A utility locks and seals the cover of its outdoor meter box with a small turning latch. The latch pivots on the cover and drops through a slotted hasp. Measure from the pivot's axis and the cover's outer face, with the latch closed.

- The pivot is a rivet with a 4 mm tail. The latch lies against the cover there.
- The hasp is 2.5 mm thick. Its top face is 3.5 mm below the axis, and its near edge is 16 mm to the left.
- The hasp's slot runs from 20.5 to 43.5 mm left. It is 4 mm wide, from 0.6 mm behind the cover's face to 3.4 mm in front.
- The cover stands on the hasp. From 13.5 to 50.5 mm left its lower edge is 3.5 mm below the axis, so a shackle or ribbon can pass behind the latch under the hasp.
- The closed latch must rest on the hasp.
- A 3/8 in padlock or a ribbon seal must stop it from being lifted.
- Crews turn it with a finger, without tools.
- It stands in rain for the life of the box. Quantity: 60,000 a year.

The hook has to swing through a slot 23 mm long, so every point of it stays within 42 mm of the pivot. The slot's far end is at 43.5 mm.

A 13 mm throat straddles the solid strip between the slot and the hasp's edge, and lands on it when the latch is closed. The 10 mm padlock hole is then 6.3 mm below the hasp, and a shackle can't pass up through a 4 mm slot. The 7.5 x 2 mm seal slot lies 2.3 mm below the hasp.

Round the pivot the plate is dished 0.5 mm towards the cover. Only that pad rubs on the cover as the latch turns. If someone pulls the cover forwards, the hasp holds the latch and the cover backs it after 0.5 mm of give.

A tab 22 mm wide is bent forward as the finger grip. The latch is stamped from 1.5 mm stainless 304, which needs no coating that the hasp would scrape off.

The part in CadQuery (millimetres):

```python
"""Latch, seen from the front and drawn lifted 32 degrees from closed.

The origin is on the pivot's axis, at the back of the flat plate: 0.5 in front of the cover's outer face.
"""

import math

import cadquery as cq

T = 1.5
FLOOR_Y = 4.5
RIVET_HOLE = 4.2
PIVOT = (32, 8)
LATCH_HOME = 32
LATCH_EYE_R, DISH_D = 8.7, 11
DISH_H = 0.5  # under a pull the cover backs the latch
LATCH_TOP, LATCH_HEEL, THROAT_X = 17, -11, (-24.5, -11.5)
LATCH_HOOK = [((-40, 9), 20), ((-41.3, -7.8), 7.5), ((-25.5, -7.8), 7.5)]  # corners and their radii
GRIP_X, GRIP_Y = (-36.5, -14.5), 20.5
GRIP_H = 10
PADLOCK_AT, PADLOCK_D = (-33, 0.2), 10  # for a 3/8 in shackle
SEAL_AT, SEAL_SLOT = (-31.7, 8.8), (7.5, 2)


def emboss(body, d, h):
    for z, combine in ((0, body.union), (T, None)):
        cone = cq.Solid.makeCone(d / 2 + h, d / 2, h, cq.Vector(0, 0, z), cq.Vector(0, 0, -1))
        body = combine(cq.Workplane(obj=cone)) if combine else body.cut(cq.Workplane(obj=cone))
    return body


def latch_plate(grip_end):
    """The latch's outline with its holes; the strip for the finger grip ends at y = grip_end."""
    def at_home(x, y):
        a = math.radians(-LATCH_HOME)
        return (x * math.cos(a) - y * math.sin(a), x * math.sin(a) + y * math.cos(a))

    throat, (left, right) = FLOOR_Y - PIVOT[1], GRIP_X
    corners = [((left, grip_end), 0), ((left, LATCH_TOP), 0), *LATCH_HOOK, *[(at_home(x, throat), 1) for x in THROAT_X],
               (at_home(LATCH_HEEL, -LATCH_EYE_R), 2), (at_home(0, -LATCH_EYE_R), 0), (at_home(0, LATCH_EYE_R), 0),
               ((LATCH_HEEL, LATCH_TOP), 2), ((right, LATCH_TOP), 0), ((right, grip_end), 0)]
    plate = cq.Workplane("XY").polyline([p for p, _ in corners]).close().extrude(T)
    for (x, y), r in corners:
        if r:
            plate = plate.edges(cq.selectors.NearestToPointSelector((x, y, T / 2))).fillet(r)
    return (
        plate
        .union(cq.Workplane("XY").circle(LATCH_EYE_R).extrude(T))
        .cut(cq.Workplane("XY").pushPoints([PADLOCK_AT]).circle(PADLOCK_D / 2).extrude(T))
        .cut(cq.Workplane("XY").pushPoints([SEAL_AT]).slot2D(*SEAL_SLOT, angle=-LATCH_HOME).extrude(T))
    )


grip = (
    cq.Workplane("YZ", origin=(GRIP_X[0], 0, 0))
    .moveTo(LATCH_TOP, 0)
    .lineTo(GRIP_Y - 2 * T, 0)
    .tangentArcPoint((GRIP_Y, 2 * T), relative=False)
    .lineTo(GRIP_Y, GRIP_H)
    .lineTo(GRIP_Y - T, GRIP_H)
    .lineTo(GRIP_Y - T, 2 * T)
    .tangentArcPoint((GRIP_Y - 2 * T, T), relative=False)
    .lineTo(LATCH_TOP, T)
    .close()
    .extrude(GRIP_X[1] - GRIP_X[0])
)

latch = latch_plate(GRIP_Y - 2 * T).union(grip)
latch = emboss(latch, DISH_D, DISH_H)
latch = latch.cut(cq.Workplane("XY").circle(RIVET_HOLE / 2).extrude(2 * T, both=True))

result = latch
```
